The gyro board of a racing quadcopter must be held in place without touching the metal screws that shake with the motors. Four of these parts carry it above another board.

Heights are from the lower board's top face:

- An M3 screw runs up the axis.
- The gyro board's underside is at 4.0 mm. It is 1.2 mm thick, with a 4.5 mm hole on the axis.
- A separate soft ring presses on the gyro board from above, round the same screw, and must bear on the board itself.
- Each support carries about 1 N in hard turns. The motors turn at up to 22,000 rpm, so the main shake is at 367 Hz.
- The lower board gets hot.
- It must go on by hand, and 6,000 are needed a year.

What matters is that no hard path leads from screw to board, either along the axis or sideways. Silicone stands the heat and stays soft, and a round moulding does both jobs in one piece.

The body is 7.2 mm across, on a foot of 6.2 mm. It is 4.5 mm long when free and fills a 4.0 mm gap, so it is squeezed by 0.25 mm at each end and stays pressed while the board shakes.

On top, a neck 4.4 mm across enters the board's 4.5 mm hole. With a 3 mm bore on the screw, it keeps 0.7 mm of rubber between screw and board edge. The neck rises only 0.7 mm above the shoulder, less than the board's 1.2 mm, so the ring above bears on the board and not on the neck.

How much of the 367 Hz it takes out depends on the rubber's hardness and is to be tested.

CAD program (CadQuery, mm):

```python
"""Damper. Stands on the lower board; its neck centres the gyro board."""

import cadquery as cq

BOARD_T = 1.2
LOWER_GAP = 4
DAMPER_D = 7.6
DAMPER_NECK = 4.4
DAMPER_BORE = 3
DAMPER_SQUEEZE = 0.25  # at each end, by the nuts on the M3 screws

bore, neck, big, foot, top = DAMPER_BORE / 2, DAMPER_NECK / 2, DAMPER_D / 2, -DAMPER_SQUEEZE, LOWER_GAP + DAMPER_SQUEEZE
tip = LOWER_GAP + BOARD_T - DAMPER_SQUEEZE

damper = (
    cq.Workplane("XZ")
    .moveTo(bore, foot)
    .lineTo(big - 0.7 - 0.5, foot)
    .tangentArcPoint((0.5, 0.5))
    .lineTo(big - 0.7, 1.7)
    .lineTo(big - 0.2 - 0.4, 1.7)
    .tangentArcPoint((0.4, 0.4))
    .lineTo(big - 0.2, top - 0.6)
    .tangentArcPoint((-0.6, 0.6))
    .lineTo(neck, top)
    .lineTo(neck, tip - 0.3)
    .tangentArcPoint((-0.3, 0.3))
    .lineTo(bore, tip)
    .close()
    .revolve(360, (0, 0), (0, 1))
)

result = damper
```
